This part closes one side of a robot's upper arm, over the toothed belt that drives the elbow. Datum: the shoulder joint's axis at x = z = 0, with y from the arm's middle plane; mm.
- Casting's rim: flat at y = −100, from z = 136 up to an R59 end about (0, 330). At z = 154 it spans x = −45 to 81.
- Four M3 threads in the rim, at (−50, 310), (53.5, 332), (−38.5, 154) and (74.5, 154).
- Foam and washers hold a gap of 1 mm.
- Pulleys of Ø48.4 about (0, 330) and (25, 177) reach y = −106.5. The motor's Ø14 shaft, on the second centre, reaches y = −108.
- Keep within 115 of the middle plane.
- It comes off for belt changes, and keeps out dust and splashes.
- 400 a year.

The cover has to clear a shaft at y = −108 and still stay slim. I put its outside at y = −112 with a 3.6 mm wall, which leaves only 0.4 mm over the shaft. So the inside is spot-faced to Ø19 there, down to 2.5 mm of wall, and the gap becomes 1.5 mm. The rest of the wall keeps its thickness for casting.

It is sand-cast in A356, since the shell is curved and 400 a year is few for a die. The bearing face at y = −101 is milled.

Four M3 screws go in from outside, so the belt can be reached without opening anything else. Their seats lie at y = −108, in Ø6 counterbores 4 mm deep that sink the 3 mm heads. Bosses 10.5 mm wide surround them and join the side walls, and 7 mm of metal stands under each head. An 8 mm radius softens the outer edge.

The part in CadQuery (millimetres):

```python
"""Arm cover near."""

import math
import cadquery as cq

ARM_LENGTH = 330  # J2 to J3
DRAFT = 1  # all housings part at their middle plane
FORK_GAP = 1.5  # between the end of a link and the cheek beside it, which are both faced
RAW_GAP = 3.5  # between sides that stay as cast
FOAM_GAP = 1
CHEEK_R = 93
DRUM_HALF = 76
CHEEK_IN = DRUM_HALF + FORK_GAP
BARREL_R = 61
WAIST_HALF = CHEEK_IN - RAW_GAP
ARM_LAND, ARM_OUT, ARM_EDGE = 100, 112, 8
ARM = [(0, 0, CHEEK_R - 0.5), (163, 62, -80), (-817, 120, 900), (0, ARM_LENGTH, BARREL_R), (-495, 199, -450), (-109, 93, -50)]
FLARE = [(WAIST_HALF + 45, 94.5, -45), (ARM_OUT - 22, 156, 22)]  # seen from the front, waist to cover

MOTOR_SHAFT = 14
CLEAR = {3: 3.4}
J3_CENTRES = (450 - 28 * 5) / 2  # an HTD stage of 1:1: length, teeth, pitch
J3_MOTOR_X = 25
J3_MOTOR_Z = ARM_LENGTH - math.sqrt(J3_CENTRES ** 2 - J3_MOTOR_X ** 2)
COVER_WALL = 3.6
SHAFT_RELIEF, RELIEF_WALL = 5, 2.5  # the covers are spot-faced round the ends of the motors
ARM_SCREWS, ARM_SCREW_SEAT = [(-50, 310), (53.5, 332), (-38.5, 154), (74.5, 154)], 108
COUNTERBORE_BOSS = 10.5
FAR = 500
SLOPE = math.tan(math.radians(DRAFT))


def polar(r, angle):
    return r * math.cos(math.radians(angle)), r * math.sin(math.radians(angle))


def side(y):
    """The x-z plane at y."""
    return cq.Workplane("XZ", origin=(0, y, 0))


def wrap(circles, inset=0):
    """The arcs (start, middle, end) of an outline; straight tangents join them."""
    circles = [(x, y, r - inset) for x, y, r in circles]
    normals = []
    for (ax, ay, ra), (bx, by, rb) in zip(circles, circles[1:] + circles[:1]):
        dx, dy = bx - ax, by - ay
        normals.append(math.degrees(math.atan2(dy, dx) - math.acos((ra - rb) / math.hypot(dx, dy))))
    arcs = []
    for (x, y, r), first, last in zip(circles, normals[-1:] + normals, normals):
        sweep = (last - first) % 360 if r > 0 else -((first - last) % 360)
        points = [polar(r, first + sweep * k) for k in (0, 0.5, 1)]
        arcs.append([(x + px, y + py) for px, py in points])
    return arcs


def outline(workplane, circles, inset=0):
    arcs = wrap(circles, inset)
    sketch = workplane.moveTo(*arcs[0][0])
    for (_, middle, end), following in zip(arcs, arcs[1:] + arcs[:1]):
        sketch = sketch.threePointArc(middle, end).lineTo(*following[0])
    return sketch.close()


def arm_loft(steps):
    """The arm's side outline through steps of (y, inset)."""
    wires = [outline(side(y), ARM, inset).val() for y, inset in steps]
    return cq.Workplane(obj=cq.Solid.makeLoft(wires, True))


def arm_front(inset=0, out=ARM_OUT):
    """The upper arm seen from the front: waist, flare and fork."""
    hollow, (_, z, r) = FLARE
    right = [(WAIST_HALF - 20, -150, 20), hollow, (out - r, z, r), (out - 20, FAR, 20)]
    left = [(-y, z, r) for y, z, r in reversed(right)]
    return outline(cq.Workplane("YZ"), right + left, inset).extrude(FAR / 2, both=True)


land = ARM_LAND + FOAM_GAP

# The near half of the arm, casting and cover in one
half = ARM_OUT + 5
skin = arm_loft([(0, 0), (-half, half * SLOPE)]).intersect(arm_front())

# The edges between the arm's sides and its front and back; those that run across are smooth already
skin = (
    skin.edges("not |X")
    .filter(lambda e: e.BoundingBox().ymax < 1 - WAIST_HALF)
    .fillet(ARM_EDGE)
)

# The cover's outside
body = skin.intersect(
    cq.Workplane("XY").box(2 * FAR, FAR, 2 * FAR).translate((0, -land - FAR / 2, 0))
)

# Bosses of the cover screws, each tied to the wall beside it
bosses = (
    side(3 - land)
    .pushPoints([(x + math.copysign(2, x), z) for x, z in ARM_SCREWS])
    .slot2D(COUNTERBORE_BOSS + 4, COUNTERBORE_BOSS)
    .extrude(ARM_OUT - land + 3)
)

room = (
    arm_loft([(2 - land, 5.4), (6 - ARM_OUT, 5.8), (2 - ARM_OUT, 9.8)])
    .intersect(arm_front(COVER_WALL))
    .cut(bosses)
)

# Relief of the motor
relief = (
    side(RELIEF_WALL + 3 - ARM_OUT)
    .center(J3_MOTOR_X, J3_MOTOR_Z)
    .circle((MOTOR_SHAFT + SHAFT_RELIEF) / 2)
    .extrude(3)
)

# Clearance holes and counterbores from outside, for M3 screws
cover = (
    body.cut(room)
    .cut(relief)
    .copyWorkplane(side(-ARM_OUT))
    .pushPoints(ARM_SCREWS)
    .cboreHole(CLEAR[3], 6, ARM_OUT - ARM_SCREW_SEAT)
)

result = cover
```
